A drone's camera hangs ahead of its nose on four rubber dampers, and this part holds those dampers from the body. Taking the body's flat underside and the camera's vertical axis as datum: two M3 threads lie 24 mm behind the axis and 13 mm to each side, the underside starts about 21 mm behind it, and a cable leaves through an 11 mm grommet 41 mm behind it. The dampers' necks, 10.5 mm round and made for a 2.5 mm plate, sit 50 mm ahead of and behind the axis and 44 mm to each side, with the plate's top 22 mm below the underside; a release knob, 14 mm off the axis, reaches up to 36 mm below the underside and needs finger room above. Load and coupling weigh 1.7 kg, at up to 3 g; 10,000 a year.

The dampers sit low and wide, the screws high and close together, and a hand must reach the knob between them. So I make a dished spider: a flat hub level with the body's underside, and four 10 mm wide arms that slope down to the damper ears. The hub is 4 mm thick, which leaves 32 mm above the knob.

It is die-cast in A380, parted along the dished face; screw holes and damper holes are cast in, so it needs no machining. Straight damper holes would grip their cores, so they have 2° of draft a side, from 10.5 mm at the ear's top to 10.7 mm at its underside.

A tail, 36 mm wide, takes both screws and ends 30 mm behind the axis, short of the cable. The load is 1.7 × 9.81 × 3 = 50 N. Half of it hangs 50 mm ahead of the axis: 25 N × 50 mm = 1.25 N m, or about 30 MPa beside the hub's 18 mm hole, its weakest section. The price of the short tail is leverage: it tips about its rear edge, 6 mm behind the screws, so each screw pulls about 125 N. M3 bears that.

CAD program (build123d, mm):

```python
"""Gimbal bracket, drawn upside down: z points down from the body's underside, x aft from the camera's vertical axis."""

import math
from build123d import *

def tan(degrees):
    return math.tan(math.radians(degrees))


def corners_of(x, y):
    return [(x, y), (-x, y), (-x, -y), (x, -y)]


CAST_DRAFT = 1.5
CORE_DRAFT = 2
CLEAR = {2.2: 2.5, 2.5: 2.9, 3: 3.4, 4: 4.3, 6: 6.6}
DAMPERS = corners_of(50, 44)
BRACKET_SCREWS = [(24, -13), (24, 13)]
EAR_T, EAR_D, EAR_HOLE, SPIDER_T, SPIDER_ARM = 2.5, 17, 10.5, 4, 10
BRACKET_DROP = 22
BRACKET_SLOPE = (38, 57)


def level(z, x=0, y=0, up=1):
    return Plane((x, y, z), (1, 0, 0), (0, 0, up))


def spot(plane, x, y, out=0, way=1):
    """A plane at a point of another one, facing the same way or against it."""
    return Plane(plane.from_local_coords((x, y, out)), plane.x_dir, plane.z_dir * way)


def spider_gate(drop):
    return (DAMPERS[0][0] + EAR_D / 2 + 0.15, DAMPERS[0][1], drop), (1, 0, 0), (0, 0, 1), 3.6, 2.2


def outline(points, radius=0, on=Plane.XY):
    anticlockwise = sum(a[0] * b[1] - a[1] * b[0] for a, b in zip(points, [*points[1:], points[0]])) > 0
    with BuildSketch(on) as sketch:
        Polygon(*(points if anticlockwise else points[::-1]), align=None)
        if radius:
            fillet(sketch.vertices(), radius)
    return sketch.sketch


def pad(length, width, radius=0, on=Plane.XY):
    return outline(corners_of(length / 2, width / 2), radius, on)


def turned(profile, on=Plane.XY, mode=Mode.ADD):
    """Revolves a profile of diameters and heights about a plane's normal."""
    section = outline([(d / 2, z) for d, z in profile], on=Plane(on.origin, on.x_dir, -on.y_dir))
    return revolve(section, Axis(on.origin, on.z_dir), mode=mode)


def post(d, height, on=Plane.XY, draft=0, mode=Mode.ADD):
    """A round boss or hole that narrows by its draft."""
    return turned([(0, 0), (d, 0), (d - 2 * height * tan(draft), height), (0, height)], on, mode)


def gate_flat(point, outward, into, width, depth):
    extrude(pad(1.2, width + 0.4, 0, spot(Plane(point, outward, into), -0.6, 0)), depth + 0.1)


def spider_face(slope, drop):
    """Diameters and heights of the face by which a four-armed plate is screwed on."""
    return [(0, 0), (2 * slope[0], 0), (2 * slope[1], drop), (200, drop)]


def spider(slope, drop, hub_d, tail=0):
    """Four arms that slope from a hub to the dampers' ears; a tail takes the screws."""
    with BuildPart() as plate:
        height = drop + EAR_T
        spare = 2 * height * tan(CAST_DRAFT)
        post(hub_d, height, draft=CAST_DRAFT)
        if tail:
            extrude(pad(tail, 36, 6, level(0, tail / 2)), height, taper=CAST_DRAFT)
        for x, y in DAMPERS:
            extrude(pad(math.hypot(x, y), SPIDER_ARM + spare, 0, Plane((x / 2, y / 2, 0), (x, y, 0), (0, 0, 1))), height, taper=CAST_DRAFT)
            post(EAR_D + spare, height, level(0, x, y), CAST_DRAFT)
        turned([*spider_face(slope, drop), (200, height), (2 * slope[1] - 5, height), (2 * slope[0] - 3, SPIDER_T), (0, SPIDER_T)], mode=Mode.INTERSECT)
        for x, y in DAMPERS:
            post(EAR_HOLE, EAR_T, level(drop, x, y), -CORE_DRAFT, Mode.SUBTRACT)
        gate_flat(*spider_gate(drop))
    return plate.part


with BuildPart() as bracket:
    add(spider(BRACKET_SLOPE, BRACKET_DROP, 34, BRACKET_SCREWS[0][0] + 6))
    post(18, SPIDER_T, draft=-4, mode=Mode.SUBTRACT)
    for x, y in BRACKET_SCREWS:
        post(CLEAR[3], SPIDER_T, level(0, x, y), -CORE_DRAFT, Mode.SUBTRACT)

result = bracket.part
```
